An electric hoist refuses overloads by a slipping gear wheel: two lined hubs squeeze it from both sides, and it turns between them when the load is too great.

- It is driven by a pinion of 14 teeth, module 1.25, right-hand helix 10.5°, profile shift +0.3, at 82 mm centres. The reduction is 115:14.
- Measured from the wheel's middle plane, the pinion's teeth reach 10 mm rearward and 14 mm forward.
- The linings are rings of 58 mm bore and 99 mm outside diameter, one on each side, pressed on with 10 kN.
- As they wear, the wheel moves up to 1 mm rearward.
- A bronze bush, 42.05 mm outside, is pressed into the wheel and runs on 36 mm journals.
- The clutch slips at 97 N m, in splash oil. The pinion turns at 1,365 rpm.
- Yearly need: 3,000.

This wheel is a gear and a friction disc in one. Both duties want a hard surface, so it is made of 20MnCr5, turned and hobbed from bar, and case-hardened. Hardening distorts it a little, so the bore and both friction faces are ground afterwards.

The wheel is a plain solid disc, 16 mm wide and 148 mm over its 115 teeth. Its flat sides are the friction faces. The linings press on them with 10,000 N / 5,056 mm² = 2 MPa, and need an unbroken surface from 58 to 99 mm.

At slip the teeth carry 97 N m / 0.0731 m = 1.33 kN, or 83 N for each millimetre of width. The pinion reaches 2 mm past the wheel's rear face, so the full width stays in mesh after the wheel has moved back by 1 mm.

The 42 mm bore holds the bush with 0.05 mm of interference. Its 0.8 mm chamfers lead the bush in.

The part in CadQuery (millimetres):

```python
"""Clutch wheel. It turns about Z, which points forward; its middle plane is at Z = 99."""

from math import acos, atan, cos, degrees, pi, radians, sin, tan
import cadquery as cq


class Gear:
    def __init__(self, module, count, shift, helix, angle=20, addendum=1, dedendum=1.25, backlash=0.1):
        self.module = module
        self.count = count
        self.shift = shift
        self.helix = helix
        self.angle = angle
        self.addendum = addendum
        self.dedendum = dedendum
        self.backlash = backlash


def gear_pair(module, pinion, wheel, shift):
    """A right-handed pinion and its wheel, with the helix that fills the centres."""
    helix = degrees(acos(module * (pinion + wheel) / (2 * CENTRES)))
    return Gear(module, pinion, shift, helix), Gear(module, wheel, -shift, -helix)


CENTRES = 82
FAST_WHEEL = gear_pair(1.25, 14, 115, 0.3)[1]
CLUTCH_BACK = 83
CLUTCH_PLATE = 6
LINING_T = 2
CLUTCH_FACE = 16
CLUTCH_BORE = 42
CLUTCH_WHEEL = CLUTCH_BACK + CLUTCH_PLATE + LINING_T
CLUTCH_MID = CLUTCH_WHEEL + CLUTCH_FACE / 2


def pitch_r(gear):
    return gear.module * gear.count / cos(radians(gear.helix)) / 2


def tip_r(gear):
    return pitch_r(gear) + gear.module * (gear.shift + gear.addendum)


def root_r(gear):
    return pitch_r(gear) + gear.module * (gear.shift - gear.dedendum)


def flank(gear, shares):
    """Radius and half angle of an involute tooth, at those shares of its height."""
    slope = tan(radians(gear.angle))
    alpha = atan(slope / cos(radians(gear.helix)))
    base = pitch_r(gear) * cos(alpha)
    foot = root_r(gear)
    at_base = (pi / 2 + 2 * gear.shift * slope) / gear.count - gear.backlash / pitch_r(gear) / 2 + tan(alpha) - alpha
    return [(r, at_base - tan(acos(base / r)) + acos(base / r)) for r in (foot + (tip_r(gear) - foot) * share for share in shares)]


def polar(r, a):
    return (r * cos(a), r * sin(a))


def teeth(gear, start, end, middle):
    """Helical teeth; one points along X at the height middle."""
    side, step = flank(gear, (0, 0.12, 0.35, 0.65, 1)), 2 * pi / gear.count
    (root, wide), (tip, narrow) = side[0], side[-1]
    twist = tan(radians(gear.helix)) / pitch_r(gear)
    turn = twist * (start - middle)
    section = cq.Workplane("XY", origin=(0, 0, start)).moveTo(*polar(root, turn - wide))
    for k in range(gear.count):
        a = turn + step * k
        section = (
            section.spline([polar(r, a - half) for r, half in side[1:]], includeCurrent=True)
            .threePointArc(polar(tip, a), polar(tip, a + narrow))
            .spline([polar(r, a + half) for r, half in side[-2::-1]], includeCurrent=True)
            .threePointArc(polar(root, a + step / 2), polar(root, a + step - wide))
        )
    return section.close().twistExtrude(end - start, degrees(twist * (end - start)))


def chamfered_bore(d, start, end, lead):
    return (
        cq.Workplane("XZ")
        .polyline([(0, start), (d / 2 + lead, start), (d / 2, start + lead), (d / 2, end - lead), (d / 2 + lead, end), (0, end)])
        .close()
        .revolve(360, (0, 0), (0, 1))
    )


result = teeth(FAST_WHEEL, CLUTCH_WHEEL, CLUTCH_WHEEL + CLUTCH_FACE, CLUTCH_MID).cut(
    chamfered_bore(CLUTCH_BORE, CLUTCH_WHEEL, CLUTCH_WHEEL + CLUTCH_FACE, 0.8)
)
```
